- Sits in the top of a robot's tubular neck, gives the head's screws something to bite in, and sets which way the head faces.
- Datum: the neck's upper end, on its axis.
- Neck: 38 mm outside, bored to 35.5 mm for 27 mm down. In front, a slot 4.05 mm wide runs 11 mm down from the end.
- Two M4 screws come through the neck's back wall, 6 and 16 mm below the end. Their tips reach to 10 mm from the axis.
- Two 4 mm cables pass up the middle and must not touch the screws.
- Load: a head of 0.8 kg, its weight about 35 mm ahead of the axis.
- Indoors; one a year.

The neck's wall is too thin to hold an M4 thread, so the plug supplies the metal. I turn it from 6061 to 35.4 mm, an easy push into the bored tube. It goes 26 mm down, past both screws. A 2 mm lip of the neck's own diameter stops it at the right height.

The 18 mm bore is a compromise. It passes both cables and leaves a wall of 8.7 mm. The screws hold in 7.7 mm of thread, almost two diameters, and their tips stay 1 mm short of the bore.

The head's weight makes only 0.8 x 9.81 x 0.035 = 0.3 Nm, so two screws 10 mm apart are ample.

For the direction, a reamed hole in front, 8 mm below the neck's end, takes a pressed 4 mm dowel that slides into the slot. The cross holes are made in a jig, which keeps dowel and threads opposite each other.

The model, in build123d:

```python
"""Head plug."""

import math
from typing import NamedTuple
from build123d import *

LEAD_IN = 0.5
PITCH = {2: 0.4, 2.5: 0.45, 3: 0.5, 4: 0.7, 5: 0.8, 6: 1, 8: 1.25, 12: 1}
CLEAR = {2: 2.4, 2.5: 2.9, 3: 3.4, 4: 4.5, 5: 5.5, 6: 6.6, 8: 9}
SUNK_HEAD = 2.24  # ISO 10642, times the thread
UP = (0, 0, 1)
BACK = (0, 1, 0)
FRONT = (0, -1, 0)
NECK_D = 38
NECK_WALL = 1.5
SKIM = 0.5
KEY_D = 4
KEY_GRIP = 0.02
KEY_IN = 8
NECK_TOP, NECK_SCREWS = 520, (504, 514)
PLUG_L, PLUG_LIP, PLUG_BORE = 26, 2, 18


def facing(point, way, x_dir=None):
    """The place whose z axis points along way."""
    return Plane(origin=point, z_dir=way, x_dir=x_dir).location


def outline(points, plane=Plane.XY, r=0):
    with BuildSketch(plane) as sketch:
        with BuildLine():
            Polyline(*points, close=True)
        make_face()
        if r:
            fillet(sketch.vertices(), r)
    return sketch.sketch


def spin(profile, mode=Mode.ADD):
    """Revolves a profile of (radius, z) about z."""
    revolve(outline(profile, Plane.XZ), Axis.Z, mode=mode)


class Holes(NamedTuple):
    """kind: drill, tap, counterbore, countersink (d is the screw's thread), bore, seat (a bore with a lead-in) or lead-in (at a seat's other end). way points out of the metal."""

    kind: str
    d: float
    depth: float
    points: list
    way: tuple = UP
    through: bool = True
    fine: float = 0  # a tap's pitch, if it is not the coarse one

    def pitch(self):
        return self.fine or PITCH[self.d]

    def mirrored(self, axis):
        flip = lambda p: tuple(-v if k == axis else v for k, v in enumerate(p))
        return self._replace(points=[flip(p) for p in self.points], way=flip(self.way))

    def places(self, down=0):
        return [facing(p, self.way) * Pos(0, 0, -down) for p in self.points]

    def drilled(self):
        """How deep the drill's full diameter goes."""
        return self.depth + (3 * self.pitch() if self.kind == "tap" and not self.through else 0)

    def profile(self):
        r, deep = self.d / 2, -self.depth
        if self.kind in ("seat", "lead-in"):
            return [(0, 0), (r + LEAD_IN, 0), (r, -LEAD_IN), (r, deep), (0, deep)]
        if self.kind == "countersink":
            mouth, shank = SUNK_HEAD * r, CLEAR[self.d] / 2
            return [(0, 0), (mouth, 0), (shank, shank - mouth), (shank, deep), (0, deep)]
        if self.kind == "tap" and not self.through:
            core = r - self.pitch() / 2
            return [(0, 0), (r, 0), (r, deep), (core, deep), (core, -self.drilled()), (0, -self.drilled() - 0.6 * core)]
        return [(0, 0), (r, 0), (r, deep), (0, deep)]


def cut_holes(*sets):
    for holes in sets:
        cutter = Solid.revolve(Face(Wire.make_polygon([(r, 0, z) for r, z in holes.profile()])), 360, Axis.Z)
        with Locations(*holes.places()):
            add(cutter, mode=Mode.SUBTRACT)


def stepped(outside, inside=(), c=LEAD_IN):
    """A turned profile from its outer and inner steps, each (diameter, from z, to z) going up. Every outer corner is chamfered."""
    wall = lambda steps: [(d / 2, z) for d, z0, z1 in steps for z in (z0, z1)]
    bore = wall(inside)[::-1] if inside else [(0, outside[-1][2]), (0, outside[0][1])]
    corners, profile = wall(outside) + bore, []
    for a, b, e in zip(corners[-1:] + corners[:-1], corners, corners[1:] + corners[:1]):
        convex = (b[0] - a[0]) * (e[1] - b[1]) - (b[1] - a[1]) * (e[0] - b[0]) > 0
        if c and convex and b[0] > 0 and min(math.dist(a, b), math.dist(b, e)) > 2.2 * c:
            profile += [tuple(round(v + (w - v) * c / math.dist(b, p), 4) for v, w in zip(b, p)) for p in (a, e)]
        else:
            profile.append(b)
    return profile


NECK_BORE = NECK_D - 2 * NECK_WALL
PLUG_D = NECK_BORE + SKIM - 0.1
PLUG_PROFILE = stepped([(PLUG_D, -PLUG_L, 0), (NECK_D, 0, PLUG_LIP)], [(PLUG_BORE, -PLUG_L, PLUG_LIP)])
PLUG_HOLES = Holes("tap", 4, 9.5, [(0, PLUG_D / 2, z - NECK_TOP) for z in NECK_SCREWS], BACK)
PLUG_KEY = Holes("drill", KEY_D - KEY_GRIP, 9.5, [(0, -PLUG_D / 2, -KEY_IN)], FRONT)

with BuildPart() as plug:
    spin(PLUG_PROFILE)
    cut_holes(PLUG_HOLES, PLUG_KEY)

result = plug.part
```
